Your part is the body-side half of a robot's right forearm shell, which points forwards and 35 degrees down. It ties the arm to a bar behind the chest screen.

From the elbow axis, the bar's end is 143 mm ahead and 125 mm down, with its face 168 mm from the robot's middle plane. The bar is 12 mm square and has an M5 thread in its end.

The outer half holds the elbow and closes over yours. Its two screws, 2.9 mm tapping, arrive 45 and 128 mm along the forearm from the elbow, 2 mm above its centre line. They seat 195 and 189 mm from the middle plane.

The arm's surface is given: 306 mm long, 110 mm high, 44 mm thick over both halves. When someone hangs on the elbow, the forearm sees a pull of up to 110 N towards the bar. Annual need: 1,000.

The pull comes from the elbow in the outer half, through the two screw bosses, to the bar. These are the strong points. The rest is a cover, so a 2.5 mm ABS wall is enough. Injection moulding gives the curved skin, the pad and the bosses in one shot, drawn sideways.

The bar's face stops about 5 mm short of the arm's surface. A hollow pad, 19 mm across, stands out to meet it and gives the 12 mm bar a flat seat. Its floor is 2.5 mm thick with a 5.5 mm hole. The 110 N bear on 5 x 2.5 mm, about 9 MPa, which ABS takes. The screw goes in from inside the shell, before the outer half closes it, so no head shows.

Two bosses, 6 mm at the tip, stand up to the outer half's seats. Their holes are 2.4 mm wide at the mouth, 2.2 mm at the bottom and 9.5 mm deep for the tapping screws. Each boss takes up to 60 N of the pull at its tip, 11 mm above the wall. That is 660 N mm on a root 6.4 mm across, about 26 MPa; ABS yields near 40 MPa. A sharp corner can treble the stress, and ABS cracks there first; a 0.5 mm radius would still leave a peak of about 47 MPa. So both roots are rounded by 1 mm. Where that radius begins, 10 mm from the tip, 600 N mm make 24 MPa, and the corner raises this about 1.55 times, to 37 MPa.

Both bosses are drafted, but under their holes the plastic is about 4 mm thick, against 2.5 mm elsewhere. The skin can sink a little there, on the side that faces the body. Holes 11 mm deep would lessen this; the model still has them 9.5 mm deep.

The part in build123d (millimetres):

```python
"""Forearm inner right, drawn in its place on the robot: X points backwards, Y to the right from the middle plane
and Z up from the floor. The elbow axis is at x = -72, z = 912."""

import functools
import math
from bisect import bisect
from build123d import *

BODY = [
    (100, -261, 0, 262, 0, 262, 0, 0), (200, -237, 0, 236, 0, 237, 0, 0), (300, -216, 0, 208, 0, 215, 0, 0),
    (400, -198, 0, 181, 0, 196, 0, 0), (500, -181, -1, 154, 0, 179, 0, 0.03), (600, -165, -2.5, 128, 0, 162, 0, 0.1),
    (700, -153, -5.5, 106, 0, 145, 0, 0.24), (800, -144, -11.5, 83, 0, 125, 0, 0.44), (880, -136, -16, 58, 0, 104, 0, 0.6),
    (935, -130, -16, 40, 0, 89, 0, 0.66), (985, -129, -20, 40, 0, 88, 1, 0.66), (1035, -138, -18, 70, 0, 108, 4, 0.6),
    (1095, -140, -14, 108, 0, 128, 6, 0.52), (1150, -128, -4, 130, 0, 134, 6, 0.46), (1190, -110, 2, 122, 0, 121, 6, 0.43),
    (1222, -92, 0, 101, 0, 96, 6, 0.42)]
NECK = [(1216, -1, 55, 111, 0, 56, 0, 0.42), (1228, 9, 57, 106, 0, 48, 0, 0.39), (1246, 16, 59, 102, 0, 42, 0, 0.28),
        (1274, 21, 60, 99, 0, 39, 0, 0.12), (1312, 23, 60, 97, 0, 37, 0, 0)]
HEAD = [(-36, 1309, 1385, 1459, 0, 70, 10, 0), (-28, 1299, 1385, 1463, 0, 77, 10, 0), (-10, 1290, 1385, 1466, 0, 85, 9, 0),
        (25, 1286, 1385, 1468, 0, 92, 8, 0), (70, 1290, 1386, 1464, 0, 94, 7, 0), (115, 1298, 1387, 1458, 0, 94, 6, 0),
        (162, 1310, 1390, 1452, 0, 93, 5, 0)]
FACE = [(-52, 1317, 1385, 1452, 0, 62, 10, 0), (-36, 1311, 1385, 1458, 0, 68, 10, 0)]
UPPER_ARM = [(882, -116, -80, -44, -261, 18, 5, 0), (930, -107, -67, -28, -256, 20, 5, 0), (985, -93, -47, 2, -245, 24, 5, 0),
             (1065, -68, -16, 36, -224, 28, 5, 0), (1130, -40, 8, 55, -198, 29, 5, 0), (1186, -18, 26, 68, -165, 26, 5, 0)]
FOREARM = [(-34, -42, 0, 38, -205, 17, 5, 0), (40, -47, 0, 56, -202, 20, 5, 0), (120, -52, 0, 58, -198, 22, 5, 0),
           (200, -50, -4, 42, -192, 20, 5, 0), (272, -33, -8, 17, -184, 16, 5, 0)]
WALL = 2.5  # moulded shells
ELBOW, FOREARM_DROP = (-72, 912), 35
WRIST_BAR, WRIST_HALF, WRIST_V = 12, 168, -200
UPPER_SCREWS = [(-62, 955), (-37, 1020), (-12, 1082)]
FORE_SCREWS = [(45, 2), (128, 2)]
SCREEN_AT, SCREEN_TILT = (-190, 0, 992), 21
SCREEN_DEEP = 44
CLEAR = {3: 3.4, 4: 4.5, 5: 5.5, 6: 6.6, 8: 9}  # ISO 273 clearance holes
PILOT = 2.3  # for 2.9 mm tapping screws
BOSS_ROOT = 1  # radius where a screw boss meets the wall; ABS would crack in a sharp corner


def sin(degrees):
    return math.sin(math.radians(degrees))


def cos(degrees):
    return math.cos(math.radians(degrees))


def tan(degrees):
    return math.tan(math.radians(degrees))


SCREEN = Plane(SCREEN_AT, x_dir=(0, -1, 0), z_dir=(-cos(SCREEN_TILT), 0, sin(SCREEN_TILT)))
ALONG_HEAD = Plane((0, 0, 0), x_dir=(0, 0, 1), z_dir=(1, 0, 0))
ALONG_FOREARM = Plane((ELBOW[0], 0, ELBOW[1]), x_dir=(-sin(FOREARM_DROP), 0, cos(FOREARM_DROP)), z_dir=(-cos(FOREARM_DROP), 0, -sin(FOREARM_DROP)))
SKINS = {"body": (BODY, (0, 0), Plane.XY), "neck": (NECK, (0, 0), Plane.XY), "head": (HEAD, (0, 88), ALONG_HEAD),
         "face": (FACE, (0, 0), ALONG_HEAD), "upper arm": (UPPER_ARM, (32, 38), Plane.XY), "forearm": (FOREARM, (34, 36), ALONG_FOREARM)}


def row_at(rows, s):
    """The row at station s, on smooth curves through the given rows."""
    k = min(max(bisect([r[0] for r in rows], s) - 1, 0), len(rows) - 2)

    def rate(i):
        a, b = rows[max(i - 1, 0)], rows[min(i + 1, len(rows) - 1)]
        return [(v - u) / (b[0] - a[0]) for u, v in zip(a, b)]

    h = rows[k + 1][0] - rows[k][0]
    t = (s - rows[k][0]) / h
    return [(1 + 2 * t) * (1 - t) ** 2 * a + t * (1 - t) ** 2 * h * p + t * t * (3 - 2 * t) * b + t * t * (t - 1) * h * q
            for a, b, p, q in zip(rows[k], rows[k + 1], rate(k), rate(k + 1))]


def doming(name, s):
    """How far the domes at the ends have drawn the section in: 1 outside them, 0 at the tip."""
    rows, domes, _ = SKINS[name]
    return math.prod(math.sqrt(1 - (1 - left / depth) ** 2) for depth, left in zip(domes, (s - rows[0][0], rows[-1][0] - s)) if depth and left < depth)


def spot(name, s, turn):
    """The point of a skin at station s, so many degrees round from its high edge."""
    _, low, widest, high, centre, half, full, lean = row_at(SKINS[name][0], s)
    size = (1 + full / 100 * sin(2 * turn) ** 2) * doming(name, s)
    c = size * cos(turn)
    u = widest + (high - low) / 2 * c + ((high + low) / 2 - widest) * c * c
    return Vector(u, centre + half * size * sin(turn), s + lean * u)


def section(name, s, grow, arc):
    """A flat outline of the skin, grown square to its surface. An arc short of a full turn is closed by its chord."""
    closed = arc[1] - arc[0] == 360
    count = round((arc[1] - arc[0]) / 15)
    turns = [arc[0] + (arc[1] - arc[0]) * k / count for k in range(count + (not closed))]
    axis = Vector(-row_at(SKINS[name][0], s)[7], 0, 1).normalized()

    def normal(t):
        return (spot(name, s, t + 0.5) - spot(name, s, t - 0.5)).cross(spot(name, s + 0.002, t) - spot(name, s - 0.002, t)).normalized()

    shift = (sum(normal(t).dot(axis) for t in range(0, 360, 45)) / 8) ** 3 * (1 - doming(name, s) ** 4)
    points = []
    for t in turns:
        n = normal(t)
        flat = n - axis * n.dot(axis)
        points.append(spot(name, s, t) + (axis * shift + flat * ((1 - shift * n.dot(axis)) / flat.dot(flat))) * grow)
    curve = Edge.make_spline(points, periodic=closed, parameters=list(range(count + 1)))
    return SKINS[name][2] * Wire([curve] if closed else [curve, Edge.make_line(points[-1], points[0])])


@functools.cache
def hull(name, grow=0, arc=(0, 360), span=None):
    """A skin as a solid, or the part of it within an arc and a span of stations."""
    rows, domes, _ = SKINS[name]
    first, last = span or (rows[0][0], rows[-1][0])
    if any(domes):  # sections crowd toward a dome's tip
        a, b, steps = 4 if domes[0] else 25, 176 if domes[1] else 155, 20
        low, high = -1 if domes[0] else -cos(a), 1 if domes[1] else -cos(b)
        stations = [first + (last - first) * (-cos(a + (b - a) * k / steps) - low) / (high - low) for k in range(steps + 1)]
    else:
        stations = [r[0] for r in rows if first <= r[0] <= last]
        while len(stations) < 15:
            stations = sorted(stations + [(a + b) / 2 for a, b in zip(stations, stations[1:])])
    return Solid.make_loft([section(name, s, grow, arc) for s in stations])


def post(at, way, d, length, draft=0):
    """A round bar from a point, widening by its draft."""
    plane = Plane(at, z_dir=way)
    return Solid.make_cone(d / 2, d / 2 + length * tan(draft), length, plane) if draft else Solid.make_cylinder(d / 2, length, plane)


def across(xz, start, end, d, draft=0):
    """A round bar along Y."""
    return post((xz[0], start, xz[1]), (0, end - start, 0), d, abs(end - start), draft)


def on_forearm(along, aside):
    point = ALONG_FOREARM.from_local_coords((aside, 0, along))
    return point.X, point.Z


def on_screen(u, v, deep):
    return SCREEN.from_local_coords((u, v, -deep))


def side_view(point):
    return point.X, point.Z


def mirrored(make, *sizes):
    """The right-hand twin of a left-hand piece."""
    with BuildPart() as twin:
        add(make(*sizes).mirror(Plane.XZ))
    return twin.part


def arm_screws(name):
    """Where the halves of an arm shell are screwed together: the place seen from the side, and the y at which they meet."""
    places = [(at, at[1]) for at in UPPER_SCREWS] if name == "upper arm" else [(on_forearm(*at), at[0]) for at in FORE_SCREWS]
    return [(at, round(sum(row_at(SKINS[name][0], s)[4:6])) - 13) for at, s in places]


def inner_half(name, pads, wall=WALL):
    """The half toward the body, with screw bosses and hollow pads (place, y of the face, y of the root, diameter, floor)."""
    with BuildPart() as half:
        add(hull(name, 0, (0, 180)))
        add([across(at, face, root, d, 2) for at, face, root, d, _ in pads])
        with BuildPart(mode=Mode.SUBTRACT):
            add(hull(name, -wall, (-90, 270)))
            add([across(at, face - floor, root - 1, d - 2 * wall, 2) for at, face, root, d, floor in pads])
            add([across(at, y, y + 25, 6, 1) for at, y in arm_screws(name)], mode=Mode.SUBTRACT)
        add([across(at, y + 9.5, y, PILOT - 0.1, 0.6) for at, y in arm_screws(name)], mode=Mode.SUBTRACT)
        roots = [e for at, y in arm_screws(name) for e in half.edges() if math.dist(side_view(e @ 0.5), at) < 4 and (e @ 0.5).Y > y + 10]
        fillet(roots, BOSS_ROOT)
    return half.part


@functools.cache
def make_forearm_inner_left():
    wrist = side_view(on_screen(0, WRIST_V, SCREEN_DEEP + WRIST_BAR / 2))
    with BuildPart() as half:
        add(inner_half("forearm", [(wrist, -WRIST_HALF, -187, 19, WALL)]))
        add(across(wrist, -160, -174, CLEAR[5]), mode=Mode.SUBTRACT)
    return half.part


result = mirrored(make_forearm_inner_left)
```
